- One of two columns that carry the beam of a benchtop robot; this one also brings the head's cables up from the base.
- Datum: middle of the foot, x outward, y to the rear, z up.
- Foot: two M8 screws from below at y = ±23, each through a 10 mm dowel sleeve that stands 5 mm proud of the base.
- Top at z = 475: a plate with two M8 screws, again at y = ±23.
- Cables come up through a 24 mm hole at x = 4.5, y = 0, and leave inward just under the plate. A motor's plug must pass.
- A second cable is clipped behind: M4 at x = -13, z = 195 and 375.
- A cabinet stands 25.5 mm outward. A disc of 180 mm turns about an axis 65.5 inward and 139 in front.
- Load: 28 N sideways at 520 mm height; sway below 0.1 mm.
- 200 a year.

A hollow column can be structure and cable duct at once. I use an extrusion in 6063-T6, 45 x 70 mm with 4 mm walls, sawn to 475 mm and anodised.

Taken as a plain tube it has 270,000 mm⁴ sideways, so at the load's height it sways 28 x 520³ / (3 x 69,000 x 270,000) = 0.07 mm.

The section does most of the machining. Two round ports of 6.8 mm, 46 apart, are the core size for M8, so both ends are only tapped: 27 mm deep below, 22 above. The foot's ports are opened to 10 mm for the sleeves. Between the ports lies a duct of 37 x 30 mm, which takes the plug. A 24 mm hole at 440 mm height lets the cables out on the inner side. The rear wall takes the clips' two M4 threads. A shallow groove runs down front and back.

The part in build123d (millimetres):

```python
"""Right column."""

import math
from build123d import *

RIGHT = (1, 0, 0)
FRONT = (0, -1, 0)
UP = (0, 0, 1)
DOWN = (0, 0, -1)
CUT, BOTH = Mode.SUBTRACT, (-1, 1)
PITCH = {2: 0.4, 3: 0.5, 4: 0.7, 5: 0.8, 6: 1, 8: 1.25}  # ISO 261, coarse
LEAD_IN = 0.5
DECK_Z = 105
CABLE_HOLE = 24
COLUMN_SLEEVE = (8.4, 10, 8)
SLEEVE_SUNK = 3
COLUMN, COLUMN_WALL, COLUMN_TOP, COLUMN_PORT, COLUMN_GROOVE, COLUMN_HOLE_Z = (45, 70), 4, 580, 23, (3, 1.5), 440
CLIP_REACH = 13
CLIP_Z = (300, 480)


def facing(at, way):
    return Location(Plane(at, z_dir=way))


def span(size, middle=0):
    return middle - size / 2, middle + size / 2


def mirrored(half):
    """A whole outline from its right half."""
    return [*half, *[(-p[0], *p[1:]) for p in half[::-1]]]


def face_of(points):
    """The face within corners (x, y) or (x, y, radius)."""
    edges, ends = [], []
    for k, p in enumerate(points):
        at, r = Vector(*p[:2]), p[2] if len(p) > 2 else 0
        a, b = ((Vector(*q[:2]) - at).normalized() for q in (points[k - 1], points[(k + 1) % len(points)]))
        half = math.acos(max(-1, min(1, a.dot(b)))) / 2
        ends.append((at + a * (r / math.tan(half)), at + (a + b).normalized() * (r / math.sin(half) - r), at + b * (r / math.tan(half))) if r else (at, None, at))
    for (_, _, last), (first, middle, end) in zip(ends[-1:] + ends, ends):
        edges += [Edge.make_line(last, first)] if (first - last).length > 1e-6 else []
        edges += [Edge.make_three_point_arc(first, middle, end)] if middle else []
    face = Face(Wire(edges))
    return face if face.normal_at().Z > 0 else -face


def contour(points, mode=Mode.ADD):
    add(face_of(points), mode=mode)


def spun(profile):
    """The solid that the outline (diameter, z) gives about z."""
    return Solid.revolve(Plane.XZ * face_of([(p[0] / 2, *p[1:]) for p in profile]), 360, Axis.Z)


def hole(points, way, profile):
    with Locations(*[facing(p, way) for p in points]):
        add(spun([(0, 0), *profile]), mode=CUT)


def drilled(points, way, d, depth):
    hole(points, way, [(d, 0), (d, depth), (0, depth)])


def tapped(points, way, m, depth, blind=True):
    core, floor = round(m - PITCH[m] + 0.01, 1), depth + 2 * PITCH[m] + 0.5
    hole(points, way, [(m, 0), (m, depth), *([(core, depth), (core, floor), (0, floor + 0.3 * core)] if blind else [(0, depth)])])


def pilot(d):
    """The drill that goes before a reamer."""
    return round(d - 0.2, 1)


def reamed(points, way, d, depth):
    """A blind H7 hole for a dowel, with a lead-in."""
    hole(points, way, [(d + 2 * LEAD_IN, 0), (d, LEAD_IN), (d, depth), (pilot(d), depth), (pilot(d), depth + 0.6), (0, depth + 0.6 + 0.3 * pilot(d))])


def corners(x, y, r=0):
    return [(a, b, r)[:3 if r else 2] for a, b in ((x[0], y[0]), (x[1], y[0]), (x[1], y[1]), (x[0], y[1]))]


def extruded(section, plane, length):
    outside, hollows = section
    with BuildSketch(plane) as sketch:
        contour(outside)
        for hollow in hollows:
            contour(hollow, CUT)
    extrude(sketch.sketch, amount=length)


def column_section():
    (a, b), (wide, deep), wall = (COLUMN[0] / 2, COLUMN[1] / 2), COLUMN_GROOVE, COLUMN_WALL
    outside = mirrored([(wide / 2, deep - b), (wide / 2, -b), (a, -b, 1.5), (a, b, 1.5), (wide / 2, b), (wide / 2, b - deep)])
    duct = corners(span(COLUMN[0] - 2 * wall), span(2 * COLUMN_PORT - 4 * wall), 2)
    cells = [corners((s * 2 * wall, s * (a - wall)), (t * (COLUMN_PORT - wall), t * (b - wall)), 2) for s in BOTH for t in BOTH]
    ports = [corners(span(6.8), span(6.8, t * COLUMN_PORT), 3.4) for t in BOTH]  # core size of M8
    return outside, [duct, *cells, *ports]


def make_left_column():
    with BuildPart() as column:
        extruded(column_section(), Plane.XY, COLUMN_TOP - DECK_Z)
        reamed([(0, s * COLUMN_PORT, 0) for s in BOTH], UP, COLUMN_SLEEVE[1], COLUMN_SLEEVE[2] - SLEEVE_SUNK + 0.5)
        tapped([(0, s * COLUMN_PORT, 0) for s in BOTH], UP, 8, 27, blind=False)
        tapped([(0, s * COLUMN_PORT, COLUMN_TOP - DECK_Z) for s in BOTH], DOWN, 8, 22, blind=False)
    return column.part


with BuildPart() as column:
    add(make_left_column())
    drilled([(-COLUMN[0] / 2, 0, COLUMN_HOLE_Z)], RIGHT, CABLE_HOLE, COLUMN_WALL)
    tapped([(-CLIP_REACH, COLUMN[1] / 2, z - DECK_Z) for z in CLIP_Z], FRONT, 4, COLUMN_WALL, blind=False)

result = column.part
```
